- One of four posts that keep a robot's lift table from moving sideways while cranks raise it.
- Datum: the underside of the table's 20 mm steel plate, with the table down.
- Upper end: held in a 24.96 mm bore in that plate. A bearing's seat lies 18 mm above the datum and must stay clear.
- Lower end: slides in a PTFE-lined bush for a 25 mm shaft, fixed from 10 to 40 mm below the datum.
- Travel: 60 mm up. The whole bush must stay in use.
- A floor plate lies 162 mm below the datum.
- Side load: up to 0.9 kN, worst when the table is 36 mm up.
- Dry running in dusty air; 6,000 a year.

Length is the main choice. At the top of the stroke the post must still pass the bush's lower end, so it needs 40 + 60 = 100 mm below the plate. It gets 106. Another 17 mm sit in the plate, 1 mm short of the bearing's seat. Together that makes 123 mm.

With the table 36 mm up, the plate's underside is 61 mm above the bush's middle. The bending moment is 0.9 kN × 61 mm = 55 N m, which gives 36 MPa on a 25 mm shaft.

A lined bush wants a hard, smooth partner, so the post is cut from hardened and ground shafting. Only the ends are faced and given 1 mm chamfers, which lead it into the press fit and the bush. The 0.04 mm of interference holds it without a thread or a shoulder.

The part in CadQuery (millimetres):

```python
"""Guide post, upright. z = 0 is its lower end, 106 mm below the brief's datum."""

import cadquery as cq

POST_D = 25
POST_L = 123

post = (
    cq.Workplane("XY")
    .circle(POST_D / 2)
    .extrude(POST_L)
    .edges("%CIRCLE")
    .chamfer(1)
)

result = post
```
